- In a mobile robot's wheel suspension, this piece holds the upper end of a coil spring and carries the upper end stop.
- Datum: the underside of a flat deck, and the axis of a 12 mm guide rod that ends flush with it.
- The spring is 30 mm outside and 25 mm inside. Its foot stands on the wheel carrier, 97 mm below the deck, and its fitted length is 77 mm.
- The carrier rises 12 mm from there, then must meet a rubber washer, 24 mm across and 6 mm thick, bonded to this piece.
- Spring force is 70 N fitted and 99 N at full rise. With the robot's whole weight on one wheel, spring and stop together press with up to 280 N.
- Indoors, some damp.
- 1,200 a year.

Two heights follow from the brief. The spring's top lies 97 − 77 = 20 mm below the deck, and the stop face 97 − 12 − 6 = 79 mm below it. One turned piece can give both: a head 20 mm high for the spring, and a spigot 59 mm long that ends at the stop.

The head is 32 mm across, so the whole spring end bears on it. The spigot is 24 mm, which leaves 0.5 mm all round inside the spring and matches the washer. The bore is 12.5 mm, 0.25 mm clear of the rod on each side, so the rod guides the piece without a fit. The spring presses it against the deck, and it needs no screw of its own.

280 N on the spigot's 330 mm² is under 1 MPa, so aluminium bar is ample, and it doesn't rust. The edges are chamfered so that rod and spring enter easily.

CAD program (CadQuery, mm):

```python
"""Spring seat, the way up that it is fitted: z = 0 is the stop face, and the deck's underside is at z = 79."""

import cadquery as cq

WALL = 3
WAIST_Z = 239
PLATE_T = 5
PLATE_Z = 44
FLOOR_Z = PLATE_Z + PLATE_T
DECK_T = 6
MIDDLE_Z = WAIST_Z - WALL - DECK_T
DROOP = 8
BUMP = 12
CARRIER = (40, 124, 70)
CARRIER_Z = 63
BUFFER_D, BUFFER_T = 24, CARRIER_Z - FLOOR_Z - DROOP
SPRING_L = 77
SPRING_Z = CARRIER_Z + CARRIER[2]
SEAT_Z = SPRING_Z + BUMP + BUFFER_T
SEAT_D, SEAT_BORE, SEAT_L, SEAT_SPIGOT = 32, 12.5, MIDDLE_Z - SEAT_Z, SPRING_Z + SPRING_L - SEAT_Z


def half_section(points):
    """Half of a round piece's section, as (radius, z)."""
    return cq.Workplane("XZ").polyline(points).close()


SEAT_OUTSIDE = [(BUFFER_D / 2 - 0.5, 0), (BUFFER_D / 2, 0.5), (BUFFER_D / 2, SEAT_SPIGOT), (SEAT_D / 2, SEAT_SPIGOT), (SEAT_D / 2, SEAT_L - 0.5), (SEAT_D / 2 - 0.5, SEAT_L)]

seat = (
    half_section([(SEAT_BORE / 2, 0), *SEAT_OUTSIDE, (SEAT_BORE / 2, SEAT_L)])
    .revolve(360, (0, 0, 0), (0, 1, 0))
    .edges("%CIRCLE")
    .edges(cq.selectors.RadiusNthSelector(0))
    .chamfer(0.4)
)

result = seat
```
